Three nested compression springs balance a robot's arm, and this piece passes their force to the rod that runs through them. The springs measure 266, 196 and 142 mm outside, with wire of 30, 22 and 16 mm, and press with about 25, 13 and 7 kN at most. They must stay centred and not rub on each other. The rod has a 32 mm shank 34 mm long below a 40 mm shoulder, then an M30 × 2 thread with a nut 24 mm high. Everything slides in a tube of 284 mm bore, where two trunnion pads stand in to 138 mm from the axis. The tube's lid has a skirt of 274 mm bore, which surrounds this piece when the arm is upright, and leaves no room for a nut standing out behind. Need: 150 a year.

All three springs end on one round plate, so it is a turned piece, of C45.

Each spring gets its own step, 2 mm smaller than its inside: 204, 150 and 108 mm. The steps rise by 6 mm, and the last is a boss 34 mm high. That keeps the 5 mm gaps between the coils. The plate is 266 mm across, as wide as the outer spring, and clears the tube by 9 mm, the pads by 5 mm and the lid's skirt by 4 mm.

The boss gives the shank its full 34 mm in a 32 mm bore, against the rod's shoulder. The nut sits in a 72 mm recess, 30 mm deep, and ends 6 mm inside it.

The weakest ring is at the nut's edge, 34 mm thick. Taken as a cantilever, it sees (25 × 95 + 13 × 64 + 7 × 40) kN mm over a circumference of 145 mm, or 125 MPa, which C45 bears.

The part in FreeCAD (millimetres):

```python
"""Spring seat."""

import FreeCAD as App
import Part
from FreeCAD import Vector

SPRINGS = OUTER_SPRING, MIDDLE_SPRING, INNER_SPRING = (266, 30, 6.5, 545), (196, 22, 9.5, 565), (142, 16, 14, 580)
SPRING_STEP, SPRING_PLAY = 6, 2  # the rise from step to step, and how much smaller each step is than its spring's inside

# outside and inside as (diameter, length) from start upward, and the chamfer on the edges
start = -18
outside = ((OUTER_SPRING[0], 18), *((d - 2 * wire - SPRING_PLAY, high) for (d, wire, *_), high in zip(SPRINGS, (SPRING_STEP, SPRING_STEP, 34))))
inside = ((72, 30), (32, 34))
edge = 1


def spun(profile):
    """A body of revolution about z from its half section (r, z)."""
    points = [Vector(r, 0, z) for r, z in profile]
    face = Part.Face(Part.makePolygon(points + points[:1]))
    return face.revolve(Vector(0, 0, 0), Vector(0, 0, 1), 360)


def flank(steps):
    """One side of the half section from the bottom up, with its protruding edges chamfered."""
    z = start
    points = [(steps[0][0] / 2 - edge, z), (steps[0][0] / 2, z + edge)]
    for d, length in steps:
        if z > start:
            points.append((d / 2, z))
        z += length
        points += [(d / 2, z - edge), (d / 2 - edge, z)]
    return points


(wide, deep), (bore, length) = inside
shoulder = start + deep
top = shoulder + length

hollow = [
    (bore / 2 + edge, top),
    (bore / 2, top - edge),
    (bore / 2, shoulder + edge),
    (bore / 2 + edge, shoulder),
    (wide / 2, shoulder),
    (wide / 2, start + edge),
    (wide / 2 + edge, start),
]

result = spun(flank(outside) + hollow)
Part.show(result)
```
